The base carries a palletizing robot on its pedestal. Datum: waist axis at the pedestal's face; x ahead, y left, z up.

- Pedestal: eight M24 bolts on a 400 mm radius, 37.5° and 50° from the x axis in each quarter; 35 mm guide sleeves at (±255, 245), in bores 15 deep.
- Waist reducer at z = 222: 150 mm spigot, twelve M16 threads on a 230 circle, the first 15° from the x axis, 12 mm dowel standing out 15 at x = −148, oil drain at x = 148, led to a G1/2 coupling in front. A 100 mm cable tube runs up the middle.
- A 50 mm stop pin swings at radius 277, its end at z = 222. Leave ±165° free and stop it by 170°. At 0° it must drop 90 and come out forwards.
- Connector box on x = −385: M6 at y = ±158, z = 58 and 122; cable frame 220 × 78 at z = 93.
- Homing: at 0° an 8 mm gauge pin comes down through the robot's turning frame at x = −262, y = 0, into a reamed hole in the base.
- Earth lead: an M6 screw on bare metal under the deck, at (−270, 70).

Tipping moment 17.6 kN m, waist torque 6.7 kN m. Wet floors. 1,500 a year.

The part joins a wide bolt pattern to a 230 mm screw circle, with cables passing underneath. A hollow ductile iron sand casting does that in one piece, and 1,500 a year pays for the pattern.

The plan is a cross, so the M24 bolts stand in its four notches on feet 45 mm thick. Only four pads touch the pedestal; the rim stays 8 mm clear, which saves milling. Most outer walls are about 18 mm and the deck 20, with ribs below. Under the reducer the neck is 42 mm thick, for screws driven from beneath.

The spigot centres the reducer, so its dowel gets a radial slot, 12.02 wide and 14.02 long, which only clocks it.

A lug at the rear, 262 high, meets the stop pin at about 169°. A pocket in the front, with its floor at z = 72, lets the pin drop out. The flat back has a window for the cable frame.

The model, in CadQuery:

```python
"""Base."""

import math
import cadquery as cq

STOCK = 4  # machining stock on cast faces
DRAFT = 1.5
LEAD_IN = 1
SLIP = 0.02  # a fit that goes together by hand
DOWEL_FLOAT = 1  # each way along its radial slot, for a dowel beside a spigot
PITCH = {6: 1, 20.955: 1.814}
TAP_DRILL = {6: 5, 20.955: 19}
CLEAR = {16: 17.5, 24: 28}
G_HALF = 20.955
GAUGE = 8
WAIST_GAUGE = (-262, 0)
BASE_RIM, FOOT_TOP, BASE_DECK, BASE_TOP = 8, 45, 172, 222
BASE_LOW = (380, 402, 360, 192, 205)  # front, back, side, and half the width of the side and the front wing
BASE_HIGH = (316, 394, 298, 162, 170)
BASE_WALL, BASE_BACK, BASE_NECK = 16, -385, 198
BASE_CEILING = 180
FLOOR_CIRCLE, FLOOR_ANGLES = 400, (37.5, 50)  # M24 foundation bolts
SPARE_BOLT = (255, 245)  # the third hole of each corner
GUIDE_SLEEVE = (35, 15)  # bores under the two left ones, for the sleeves that locate the base on its pedestal
BASE_CLAMP_AT, BASE_PAD, BASE_FOOT_AT = (140, 255), 7, (281, 270)
POCKET_BACK = 248  # at waist 0 the pin drops 90 into the base's front pocket, clear of its socket, and comes out forward
STOP_LUG = (-330, -245, 28, 262)  # from x, to x, half width, top
DRAIN_HEIGHT, DRAIN_FACE, DRAIN_RADIUS = 203, 214, 148
EARTH_AT, EARTH_PAD, BASE_UNDERSIDE = (-270, 70), 147, 152  # a milled pad under the deck, masked from the paint
BOX_SCREWS = [(y, z) for y in (-158, 158) for z in (58, 122)]
FOOT_CIRCLE = 230
FOOT_SCREWS = 12
FOOT_PILOT = 150
FOOT_DOWEL = (-DRAIN_RADIUS, 0)
TUBE = 100


def polar(radius, angle):
    return radius * math.cos(math.radians(angle)), radius * math.sin(math.radians(angle))


def circle_of(diameter, count, start=0):
    return [polar(diameter / 2, start + 360 * k / count) for k in range(count)]


def corners(x, y):
    return [(x, y), (-x, y), (-x, -y), (x, -y)]


def belt(wheels, grow=0):
    """A closed wire laid anticlockwise round wheels (x, y, radius); a negative radius is a hollow corner."""
    if len(wheels) == 1:
        x, y, radius = wheels[0]
        return cq.Wire.makeCircle(radius + grow, cq.Vector(x, y, 0), cq.Vector(0, 0, 1))
    pairs = list(zip(wheels, [*wheels[1:], wheels[0]]))
    normals = [math.atan2(b[1] - a[1], b[0] - a[0]) - math.acos((a[2] - b[2]) / math.dist(a[:2], b[:2])) for a, b in pairs]

    def rim(wheel, turn):
        return cq.Vector(wheel[0] + (wheel[2] + grow) * math.cos(turn), wheel[1] + (wheel[2] + grow) * math.sin(turn), 0)

    edges = []
    for (a, b), come, go in zip(pairs, [normals[-1], *normals], normals):
        wrap = (go - come) % math.tau if a[2] > 0 else -((come - go) % math.tau)
        edges.append(cq.Edge.makeThreePointArc(rim(a, come), rim(a, come + wrap / 2), rim(a, go)))
        edges.append(cq.Edge.makeLine(rim(a, go), rim(b, go)))
    return cq.Wire.assembleEdges(edges)


def oblong(x0, x1, y0, y1, r):
    return [(x0 + r, y0 + r, r), (x1 - r, y0 + r, r), (x1 - r, y1 - r, r), (x0 + r, y1 - r, r)]


def slot(x, y, length, height):
    return [(x - (length - height) / 2, y, height / 2), (x + (length - height) / 2, y, height / 2)]


def stack(*layers, edge=0):
    """A solid through (z, wire) layers, with the edges of its top rounded."""
    wires = [wire.moved(cq.Location(cq.Vector(0, 0, z))) for z, wire in layers]
    solid = cq.Workplane(obj=cq.Solid.makeLoft(wires, True))
    return solid.faces(">Z").edges().fillet(edge) if edge else solid


def slab(wheels, z0, z1, draft=0, edge=0):
    """An outline raised from z0 to z1, narrowing by its draft."""
    return stack((z0, belt(wheels)), (z1, belt(wheels, -abs(z1 - z0) * math.tan(math.radians(draft)))), edge=edge)


def turned(points):
    """A turned solid, from the (radius, z) points of half its section."""
    return cq.Workplane("XZ").polyline(points).close().revolve(360, (0, 0), (0, 1))


def placed(tool, plane, spots):
    shape = tool.val()
    return cq.Workplane(plane).pushPoints(spots).eachpoint(lambda at: shape.moved(at), True)


ONE = [(0, 0)]


def facing(plane, d, spots=ONE):
    """A round land."""
    return cq.Workplane(plane).pushPoints(spots).circle(d / 2).extrude(STOCK + 1)


def seat(plane, d, depth, start=0, spots=ONE):
    """A bore with a lead-in, from start to depth below the face."""
    r, top = d / 2, -start
    tool = turned([(0, -depth), (r, -depth), (r, top - LEAD_IN), (r + LEAD_IN, top), (r + LEAD_IN, top + 0.01), (0, top + 0.01)])
    return placed(tool, plane, spots)


def holes(plane, spots, d, depth, kind="drill"):
    """kind: drill, flat, tap or ream"""
    r = d / 2
    above = 8 if kind == "flat" else 1.5
    core = TAP_DRILL[d] / 2 if kind == "tap" else r
    deep = depth + (math.ceil(3 * PITCH[d]) if kind == "tap" else 2 * (kind == "ream"))
    tip = [(0, -deep - 0.6 * core * (kind != "flat")), (core, -deep)]
    step = [(core, -depth), (r, -depth)] if kind == "tap" else []
    return placed(turned([*tip, *step, (r, above), (0, above)]), plane, spots)


def dowel_slot(spot, top, d, depth):
    """The spigot centres; the dowel only clocks, between the flanks of a radial slot, H8 wide."""
    rim = slot(0, 0, d + SLIP + 2 * DOWEL_FLOAT, d + SLIP)
    tool = stack((-depth, belt(rim)), (-LEAD_IN, belt(rim)), (0.5, belt(rim, LEAD_IN + 0.5)))
    return tool.translate((*spot, top))


def upward(x, y, z):
    return cq.Plane((x, y, z), (1, 0, 0), (0, 0, 1))


def downward(x, y, z):
    return cq.Plane((x, y, z), (1, 0, 0), (0, 0, -1))


FLOOR_BOLTS = [spot for angle in FLOOR_ANGLES for spot in corners(*polar(FLOOR_CIRCLE, angle))]
FOOT_SPOTS = circle_of(FOOT_CIRCLE, FOOT_SCREWS, 15)
BASE_BACK_FACE = cq.Plane((BASE_BACK, 0, 0), (0, -1, 0), (-1, 0, 0))
DRAIN = cq.Plane((DRAIN_FACE, 0, DRAIN_HEIGHT), (0, 1, 0), (1, 0, 0))
AT_EARTH = downward(*EARTH_AT, EARTH_PAD)
FLOOR = downward(0, 0, 0)
CEILING = downward(0, 0, BASE_CEILING)
TOP = upward(0, 0, BASE_TOP)


def base_plan(front, back, side, wing_x, wing_y, grow=0, r=42, hollow=52):
    """A cross with round corners: the foundation bolts stand in its four notches."""
    left = [
        (front - r, wing_y - r, r),
        (wing_x + hollow, wing_y + hollow, -hollow),
        (wing_x - r, side - r, r),
        (r - wing_x, side - r, r),
        (-wing_x - hollow, wing_y + hollow, -hollow),
        (22 - back, wing_y - 22, 22),
    ]
    return belt([*left, *[(x, -y, radius) for x, y, radius in reversed(left)]], grow)


def base_pocket(grow=0):
    return stack(
        (72 - grow, belt(oblong(POCKET_BACK, 440, -54, 54, 14), grow)),
        (200, belt(oblong(POCKET_BACK - 4, 460, -96, 96, 14), grow)),
    )


def base_outside():
    shell = stack((BASE_RIM, base_plan(*BASE_LOW)), (BASE_DECK, base_plan(*BASE_HIGH)), edge=16)
    flange = [(346, -268, 30), (346, 268, 30), (284, 326, 30), (-284, 326, 30), (-340, 268, 30), (-340, -268, 30), (-284, -326, 30), (284, -326, 30)]
    shell = shell.union(slab(flange, BASE_RIM, FOOT_TOP, 4, 5))
    for x, y in corners(*BASE_FOOT_AT):
        shell = shell.union(slab([(x, y, 84)], BASE_RIM, -STOCK, 5))
    neck = (
        turned([(0, 160), (222, 160), (222, BASE_DECK - 2), (BASE_NECK + 1, 188), (BASE_NECK, BASE_TOP + STOCK), (0, BASE_TOP + STOCK)])
        .edges("%CIRCLE").edges(">>Z[-2]").fillet(12)
    )
    shell = shell.union(neck)
    for x, y in corners(*BASE_CLAMP_AT):
        shell = shell.union(slab(slot(x - math.copysign(24, x), y, 84, 36), BASE_DECK - 12, BASE_DECK + BASE_PAD, 3, 2))
    x0, x1, half, top = STOP_LUG
    return (
        shell
        .union(slab(oblong(x0, x1, -half - 2, half + 2, 10), BASE_DECK - 8, top, 2, 5))
        .union(slab(oblong(180, DRAIN_FACE + STOCK + 1, -26, 26, 8), BASE_DECK - 8, BASE_TOP - 1, DRAFT, 3))
        .cut(base_pocket())
    )


def base_room():
    low = [v + (v - w) * 14 / 164 for v, w in zip(BASE_LOW, BASE_HIGH)]
    high = [w + (v - w) * 20 / 164 for v, w in zip(BASE_LOW, BASE_HIGH)]
    room = (
        stack((BASE_RIM - 14, base_plan(*low, -BASE_WALL - 2)), (BASE_UNDERSIDE, base_plan(*high, -BASE_WALL - 2)))
        .cut(base_pocket(BASE_WALL))
        .cut(stack((-10, belt(oblong(-520, BASE_BACK + 14, -300, 300, 10))), (200, belt(oblong(-530, BASE_BACK + 22, -310, 310, 10)))))
    )
    for x, way in corners(75, 1):  # ribs
        room = room.cut(slab(oblong(x - 9, x + 9, way * 255 - 95, way * 255 + 95, 8), BASE_DECK, 70, DRAFT))
    return (
        room
        .cut(slab([(*EARTH_AT, 12)], BASE_UNDERSIDE + 1, EARTH_PAD - 3, 5))
        .union(slab([(0, 0, 180)], BASE_DECK - 24, BASE_CEILING, 25, 10))
        .union(slab([(0, 0, TUBE / 2 - STOCK)], BASE_CEILING - 2, BASE_TOP + STOCK + 20, 1.5))
    )


def base_back_core():
    """It forms the flat back and the cable window."""
    window = cq.Workplane("YZ", origin=(BASE_BACK - 1, 0, 93)).rect(230, 90).extrude(27).edges("|X").fillet(20)
    return (
        cq.Workplane("XY")
        .box(70, 460, BASE_DECK + 10 - BASE_RIM, centered=(False, True, False))
        .translate((BASE_BACK - 70, 0, BASE_RIM))
        .union(window)
    )


def make_base():
    base = base_outside().cut(base_room()).cut(base_back_core())

    # screws hold the casting by these while it is milled
    base = base.cut(holes(upward(0, 0, BASE_DECK + BASE_PAD), corners(*BASE_CLAMP_AT), 8.5, 24 + BASE_PAD))

    base = base.cut(facing(FLOOR, 200, corners(*BASE_FOOT_AT)))
    for way in (1, -1):
        base = base.cut(seat(downward(way * SPARE_BOLT[0], SPARE_BOLT[1], 0), *GUIDE_SLEEVE))

    base = (
        base
        .cut(seat(CEILING, TUBE + 12, 4))
        .cut(holes(CEILING, FOOT_SPOTS, 28, 2, "flat"))
        .cut(facing(AT_EARTH, 34))
    )

    base = (
        base
        .cut(facing(TOP, 2 * BASE_NECK + 6))
        .cut(seat(TOP, FOOT_PILOT, 7))
        .cut(seat(TOP, TUBE, BASE_TOP - BASE_CEILING - 2, 7))
        .cut(holes(TOP, FOOT_SPOTS, CLEAR[16], 44))
        .cut(holes(TOP, [(DRAIN_RADIUS, 0)], 11, 28))
        .cut(holes(TOP, [(DRAIN_RADIUS, 0)], 16, 1.5, "flat"))
        .cut(dowel_slot(FOOT_DOWEL, BASE_TOP, 12, 16))
        .cut(holes(upward(*WAIST_GAUGE, STOP_LUG[3]), ONE, GAUGE, 16, "ream"))
        .cut(cq.Workplane(DRAIN).rect(58, 38).extrude(STOCK + 2))
    )

    for d, depth in ((48, 2), (CLEAR[24], FOOT_TOP + 0.1)):
        base = base.cut(holes(upward(0, 0, FOOT_TOP), FLOOR_BOLTS + corners(*SPARE_BOLT), d, depth, "flat"))

    return (
        base
        .cut(holes(DRAIN, ONE, 10, DRAIN_FACE - DRAIN_RADIUS - 2))
        .cut(holes(DRAIN, ONE, G_HALF, 18, "tap"))
        .cut(holes(BASE_BACK_FACE, BOX_SCREWS, 6, 12, "tap"))
        .cut(holes(AT_EARTH, ONE, 6, 13, "tap"))
    )


result = make_base()
```
